Along the centre line of a tail boom's roof, this part stiffens a 1.2 mm skin whose outer crown falls from about z = 2,275 mm above ground at the front to 2,240 at x = 7,300 (aft of the nose), 2,140 at 8,400 and 2,010 at 9,700. It fits between bands that end at x = 6,645 and begin at x = 9,655, and drops from above into slots 3.3 mm wide and 38 mm deep below the crown, in frames at x = 7,300, 8,110 and 8,950. A tail landing of 55 kN bends the boom and compresses the roof; 12 are needed a year.

The roof is compressed most along its crown, and the frames are up to 840 mm apart, so the skin needs a continuous member between them. One uncut piece 3,010 mm long passes all three frames without joints.

It is a strip of 3 mm 6061-T6 standing on edge, cut flat by laser. The crown's fall and slight curve are simply the shape of the upper edge, so the strip needs no forming and, once bonded, helps the skin to keep its curve between the frames. The thickness leaves 0.15 mm a side in the slots for adhesive.

The strip is about 33 mm deep. Its lower edge lies 34 mm below the crown, 4 mm above the floor of each slot, so the skin locates it and not the frames. The ends stop 0.15 mm from the bands.

CAD program (CadQuery, mm):

```python
"""Boom stringer, drawn flat: x runs aft from the nose, y is the height above ground, and z is the thickness, across the aircraft."""

import math
import cadquery as cq

BOND = 0.15
SKIN = 1.2
FUSELAGE = [(150, 185, 800, 1110, 915, 2.3, 2.3), (300, 290, 740, 1265, 945, 2.3, 2.6), (600, 440, 680, 1530, 1010, 2.3, 3), (1150, 630, 642, 1880, 1110, 2.4, 3.5),
            (1700, 760, 632, 2105, 1195, 2.6, 3.9), (2250, 845, 630, 2225, 1265, 2.7, 4.1), (2900, 880, 630, 2275, 1300, 2.8, 4.2), (6600, 880, 630, 2275, 1300, 2.8, 4.2),
            (7300, 870, 635, 2240, 1320, 2.8, 4.1), (7700, 850, 670, 2205, 1355, 2.8, 4), (8400, 785, 795, 2140, 1450, 2.8, 3.7), (9700, 615, 1045, 2010, 1630, 2.7, 3.1),
            (10600, 470, 1225, 1895, 1630, 2.6, 2.8), (11250, 345, 1380, 1835, 1630, 2.4, 2.5), (11550, 255, 1470, 1800, 1630, 2.3, 2.3)]
BOOM_X = 6600
CONE_X = 9700
FRAME_T = 3
BAND = 90  # the width of the straps under the joints between nose, cabin, boom and cone
CROWN_DEPTH = 36


def sin(a):
    return math.sin(math.radians(a))


def cos(a):
    return math.cos(math.radians(a))


def between(a, b, steps):
    return [a + (b - a) * k / steps for k in range(steps + 1)]


def faired(rows, x):
    """The columns of rows at x, on a smooth curve that never overshoots them."""
    k = max(0, min(len(rows) - 2, sum(r[0] <= x for r in rows) - 1))
    rate = lambda i, c: (rows[i + 1][c] - rows[i][c]) / (rows[i + 1][0] - rows[i][0])

    def slope(i, c):
        p, q = rate(max(i - 1, 0), c), rate(min(i, len(rows) - 2), c)
        return 2 * p * q / (p + q) if p * q > 0 else 0

    h = rows[k + 1][0] - rows[k][0]
    t = (x - rows[k][0]) / h
    return [(1 + 2 * t) * (1 - t) ** 2 * rows[k][c] + t * (1 - t) ** 2 * h * slope(k, c) + t * t * (3 - 2 * t) * rows[k + 1][c] + t * t * (t - 1) * h * slope(k + 1, c) for c in range(1, len(rows[0]))]


def oval(half, high, fullness, angle):
    r = (abs(cos(angle)) ** fullness + abs(sin(angle)) ** fullness) ** (-1 / fullness)
    return half * r * cos(angle), high * r * sin(angle)


def inside(surface, depth):
    """The surface that lies depth under this one."""
    def under(x, u):
        (y, z), (y0, z0), (y1, z1), (ya, za), (yb, zb) = (surface(x + dx, u + du) for dx, du in ((0, 0), (0, -1e-3), (0, 1e-3), (-0.5, 0), (0.5, 0)))
        run = math.hypot(y1 - y0, z1 - z0)
        ny, nz = (z0 - z1) / run, (y1 - y0) / run
        step = depth * math.hypot(1, (yb - ya) * ny + (zb - za) * nz)
        return y + ny * step, z + nz * step
    return under if depth else surface


def curve(point, u0, u1, arcs):
    """The control points of a smooth run of Bezier arcs along point(u)."""
    us, e = between(u0, u1, arcs), (u1 - u0) / arcs / 300
    knots = []
    for u in us:
        (x, y), (xa, ya), (xb, yb) = point(u), point(u - e), point(u + e)
        dx, dy = (xb - xa) * 50, (yb - ya) * 50
        knots.append(((x - dx, y - dy), (x, y), (x + dx, y + dy)))
    return [[a, after, before, b] for (_, a, after), (before, b, _) in zip(knots, knots[1:])]


def fuselage(x, u):
    half, keel, crown, mid, above, below = faired(FUSELAGE, x)
    y, z = oval(half, crown - mid, above, u) if sin(u) > 0 else oval(half, mid - keel, below, u)
    return y, mid + z


x0 = BOOM_X + BAND / 2 + BOND
x1 = CONE_X - BAND / 2 - BOND

top = lambda x: inside(fuselage, SKIN + BOND + 0.02)(x, 90)[1]
upper = curve(lambda x: (x, top(x)), x0, x1, 32)
lower = curve(lambda x: (x, faired(FUSELAGE, x)[2] - SKIN - CROWN_DEPTH + 3), x1, x0, 16)

outline = cq.Workplane("XY")
for arc in upper:
    outline = outline.bezier(arc)
outline = outline.lineTo(*lower[0][0])
for arc in lower:
    outline = outline.bezier(arc)

# clean joins the arcs of each run into one smooth edge
face = cq.Face.makeFromWires(outline.close().val()).clean()

result = cq.Workplane("XY").add(face).extrude(FRAME_T)
```
